Please design the right side of a small indoor robot's body, 40 a year. Datum: floor under the axle's middle, x right, y forward, z up. Outer face at x 135, from z 60 to the deck's underside at 232. It runs from y 90 back to −178, then turns in 40° with the tail to y −214.

A drive unit bolts on outside: 54 mm barrel at y 0, z 95; M4 screws at y ±31, z 74.5 and 115.5. It brings 130 N and 4.5 N m. Deck screws: x 123.5, y −84 and −3.

These neighbours hold their own M4 nuts: bulkhead (y −57.5, z 120/209), tray (y −151/−64, z 98), nose (y 80, z 122/170), sonar bands (y 24/−111, z 199/220), floor (x 123.5, y 41). The bands look out above z 184, ahead of y 36 and behind −123. One 20 mm cable grommet: y −80, z 205.

Nearly everything bolts to this wall, so I want all its holes cut in one go. It is a single 1.5 mm sheet of 5052, laser-cut, bent three times and powder coated.

One bend turns the tail end in by 40°. The other two make 20 mm flanges: a long one under the deck and a short one at the foot, where the floor's screw lies. Both upper corners are notched down to z 184 for the sonar bands.

A 54.4 mm hole lets the drive unit's barrel through with 0.2 mm all round. An M4 thread cut in 1.5 mm would have only two turns, so the drive unit and deck screw into pressed clinch nuts in 5.4 mm holes. The drive unit's 130 N and 4.5 N m together put about 60 N on the worst of its four nuts, or 7 MPa in the sheet. The neighbours with their own nuts get plain 4.5 mm holes.

CAD program (build123d, mm):

```python
"""Right wall."""

from math import cos, radians, sin, tan
from build123d import *

X, Y, Z = Vector(1, 0, 0), Vector(0, 1, 0), Vector(0, 0, 1)
SIDES = (1, -1)  # right, left
SHEET = 1.5
PLATE = 3
FORK_T = 2.5
LEAF_T = 0.5
BEND_R = {SHEET: 1.5, PLATE: 4, FORK_T: 2.5, LEAF_T: 1.5}
FLANGE, FLANGE_HOLE = 20, 11.5  # a flange's width, and its screw line from the outer face
CLEAR = {3: 3.4, 4: 4.5}
CLINCH_HOLE = {3: 4.2, 4: 5.4}
GROMMET_HOLE, BUSH_HOLE, SWITCH_HOLE = 20, 8.2, 12.2  # buttons and charge socket have M8 x 1 bushes, the main switch M12 x 0.75
LEAD_HOLE = 13
HALF_W, BELLY, DECK_TOP = 135, 60, 235
INNER_W, DECK_UNDER = HALF_W - SHEET, DECK_TOP - PLATE
BODY_Y, APEX = -43.5, 211.5  # the body's middle, and from there to the tip of each sonar array
WALL_FRONT, TAIL_Y = 90, -219
WALL_TOP_FLANGE, WALL_FOOT_FLANGE = (-96, 9), (24, 58)
BULKHEAD_Y = -47.5
TRAY_SCREW_Z = 98
PANEL_Y = -151
SWITCH_Z = 150
JACK_Z = 116
SONAR_ANGLES = (10, 30, 50, 90)
FACET = INNER_W / sum(cos(radians(a)) for a in SONAR_ANGLES)
BAND_Z = 184
BAND_SEEN, BAND_END = 79.5, 55.5  # from the body's middle: where a band goes behind the wall, and ends
POST_AT = (105, 128.5)
WHEEL_D = 165
AXLE_Z = WHEEL_D / 2
MOUNT_T = 6
BARREL_D = 54
MOUNT_OUT = HALF_W + MOUNT_T
MOUNT_SCREWS = [(s * 31, y) for s in SIDES for y in (-8, 33)]
GEARHEAD_RISE = 12.5
MAST_Y = -70
BOX = (130, 112, 80)


def facing(point, way, across=None):
    """A place whose z axis points along way."""
    return Plane(origin=point, z_dir=way, x_dir=across).location


def spots(frame, points, z=0):
    return [frame * Pos(p[0], p[1], z) for p in points]


def lifted(places, height):
    return [p * Pos(0, 0, height) for p in places]


def facet_corners(inset=0.0):
    """The corners of a sonar array from its right end to its left, about the body's middle."""
    corner, right = Vector(0, APEX), []
    for before, after in zip((-SONAR_ANGLES[0], *SONAR_ANGLES), SONAR_ANGLES):
        middle = radians(before + after) / 2
        right.append(corner - Vector(sin(middle), cos(middle)) * (inset / cos(radians(after - before) / 2)))
        corner += Vector(cos(radians(after)), -sin(radians(after))) * FACET
    return [(p.X, p.Y) for p in right[::-1]] + [(-p.X, p.Y) for p in right[1:]]


def facet_frames():
    """The middle of each facet at the floor's level, looking out, from right to left."""
    corners = facet_corners()
    line = [Vector(p) for p in [(INNER_W, corners[0][1] - FACET), *corners, (-INNER_W, corners[0][1] - FACET)]]
    return [facing((a + b) / 2, (b - a).cross(Z), b - a) for a, b in zip(line, line[1:])]


FRONT_ARRAY, REAR_ARRAY = Pos(0, BODY_Y), Pos(0, BODY_Y) * Rot(0, 0, 180)
ARRAYS = (REAR_ARRAY, FRONT_ARRAY)
DRIVES = {s: facing((0, 0, AXLE_Z), s * X, s * Y) for s in SIDES}
WALL_CORNER, WALL_SLANT = Vector(HALF_W, BODY_Y - facet_corners(-SHEET)[0][1]), X.rotate(Axis.Z, SONAR_ANGLES[2])
WALL_TIP = WALL_CORNER - WALL_SLANT * ((WALL_CORNER.Y - TAIL_Y - 5) / WALL_SLANT.Y)
ON_DECK = Pos(0, 0, DECK_TOP)


def on_wall(side, y, z):
    return facing((side * HALF_W, y, z), side * X, side * Y)


BULKHEAD_SCREWS = {s: [on_wall(s, BULKHEAD_Y + SHEET - FLANGE_HOLE, z) for z in (120, 209)] for s in SIDES}
TRAY_SCREWS = {s: [on_wall(s, y, TRAY_SCREW_Z) for y in (PANEL_Y, -64)] for s in SIDES}
NOSE_SCREWS = {s: [on_wall(s, 80, z) for z in (122, 170)] for s in SIDES}  # clear of the tyres
MOUNT_WALL_SCREWS = {s: spots(DRIVES[s], MOUNT_SCREWS, MOUNT_OUT) for s in SIDES}
BAND_SCREWS = [on_wall(s, (BAND_SEEN + BAND_END) / 2, z) for s in SIDES for z in (199, 220)]  # about the body's middle
PANEL_SCREW = on_wall(-1, PANEL_Y, 171)
NOSE_TABS = [f * Pos(0, 0, -FLANGE_HOLE) for f in facet_frames()[3:5]]
FLOOR_SCREWS = {"wall": [facing((s * (HALF_W - FLANGE_HOLE), sum(WALL_FOOT_FLANGE) / 2, BELLY), -Z) for s in SIDES],
                "bulkhead": [facing((s * 80, BULKHEAD_Y + FLANGE_HOLE, BELLY), -Z) for s in SIDES],
                "nose": [facing(t.position + (0, BODY_Y, BELLY), -Z) for t in NOSE_TABS]}
DECK_SCREWS = {1: spots(ON_DECK, [(HALF_W - FLANGE_HOLE, y) for y in (-84, -3)]),
               -1: spots(ON_DECK, [(FLANGE_HOLE - HALF_W, y) for y in (-84, -3)]),
               "bulkhead": spots(ON_DECK, [(s * 92, BULKHEAD_Y + SHEET - FLANGE_HOLE) for s in SIDES]),
               "posts": [p for a in ARRAYS for p in spots(a, [(s * POST_AT[0], POST_AT[1]) for s in SIDES], DECK_TOP)]}
TAIL_WAY = (WALL_CORNER + WALL_TIP) / 2
GROMMETS = {"bulkhead": [facing((s * 108, BULKHEAD_Y + SHEET, 201), Y) for s in SIDES], "box": [facing((BOX[0] / 2, MAST_Y + 25, 285), X)],
            1: [on_wall(1, -80, 205)], -1: [facing((-TAIL_WAY.X, TAIL_WAY.Y, 104), (-WALL_SLANT.Y, -WALL_SLANT.X, 0))]}


def bent_strip(points, t):
    """The section of a bent sheet: one face follows the points, and the metal lies to its left."""
    points = [Vector(p) for p in points]
    ways = [(b - a).normalized() for a, b in zip(points, points[1:])]
    with BuildSketch() as section:
        with BuildLine():
            ends = []
            for offset in (0, t):
                last = first = points[0] + Z.cross(ways[0]) * offset
                for corner, a, b in zip(points[1:], ways, ways[1:]):
                    turn = 1 if a.cross(b).Z > 0 else -1
                    radius = BEND_R[t] + (t if turn > 0 else 0)
                    setback = radius * tan(radians(a.get_angle(b)) / 2)
                    start, end = corner - a * setback + Z.cross(a) * offset, corner + b * setback + Z.cross(b) * offset
                    if (start - last).length > 1e-6:
                        Line(last, start)
                    TangentArc(start, end, tangent=a)
                    last = end
                ends.append((first, points[-1] + Z.cross(ways[-1]) * offset))
                Line(last, ends[-1][1])
            for a, b in zip(*ends):
                Line(a, b)
        make_face()
    return section.sketch


def flange(middle, length, out, rise, width, t=SHEET, relief=True):
    """Bends a flange off a sheet. middle lies on the outer corner; the sheet runs toward out, the flange toward rise."""
    plane, zone = Plane(origin=middle, x_dir=out, z_dir=out.cross(rise)), BEND_R[t] + t
    with Locations(plane.location * Pos(-zone, 0)):
        Box(2 * zone, 2 * t + 0.2, length + 2 * t * relief, align=(Align.MIN, Align.CENTER, Align.CENTER), mode=Mode.SUBTRACT)
    if relief:
        with Locations(*[plane.location * Pos(-zone, 0, s * (length + t) / 2) * Rot(90, 0, 0) for s in SIDES]):
            Cylinder(t / 2, 2 * t + 0.2, mode=Mode.SUBTRACT)
    extrude(plane * bent_strip([(-zone, 0), (0, 0), (0, width)], t), amount=length / 2, both=True)


def holes(d, places, depth=8):
    with Locations(*places):
        Cylinder(d / 2, 2 * depth, mode=Mode.SUBTRACT)


def block(x, y, z, mode=Mode.ADD):
    """A box between the given bounds."""
    with Locations((sum(x) / 2, sum(y) / 2, sum(z) / 2)):
        Box(*(abs(b - a) for a, b in (x, y, z)), mode=mode)


def panel_openings():
    holes(SWITCH_HOLE, [on_wall(-1, PANEL_Y, SWITCH_Z)])
    holes(BUSH_HOLE, [on_wall(-1, PANEL_Y, JACK_Z)])


side = 1

with BuildPart() as wall:
    extrude(Plane.XY.offset(BELLY) * bent_strip([WALL_TIP, WALL_CORNER, (HALF_W, WALL_FRONT)], SHEET), amount=DECK_UNDER - BELLY, dir=Z)
    for s in SIDES:  # the sonar bands show through notches at both ends
        block((0, 200), (BODY_Y + s * BAND_SEEN, s * 300), (BAND_Z, 300), Mode.SUBTRACT)
    for (y0, y1), z, out in ((WALL_TOP_FLANGE, DECK_UNDER, Z), (WALL_FOOT_FLANGE, BELLY, -Z)):
        flange((HALF_W, (y0 + y1) / 2, z), y1 - y0, out, -X, FLANGE)
    band_screws = [p for a in ARRAYS for b in BAND_SCREWS if (p := a * b).position.X > 0]
    holes(CLEAR[4], BULKHEAD_SCREWS[1] + TRAY_SCREWS[1] + NOSE_SCREWS[1] + band_screws + FLOOR_SCREWS["wall"][:1])
    holes(CLINCH_HOLE[4], DECK_SCREWS[1] + lifted(MOUNT_WALL_SCREWS[1], -MOUNT_T))
    holes(BARREL_D + 0.4, [on_wall(1, 0, AXLE_Z + GEARHEAD_RISE)])  # the gearmotor passes through
    if side < 0:
        mirror(about=Plane.YZ, mode=Mode.REPLACE)
        holes(CLINCH_HOLE[4], [PANEL_SCREW])
        panel_openings()
    holes(GROMMET_HOLE if side > 0 else LEAD_HOLE, GROMMETS[side], 3)

result = wall.part
```
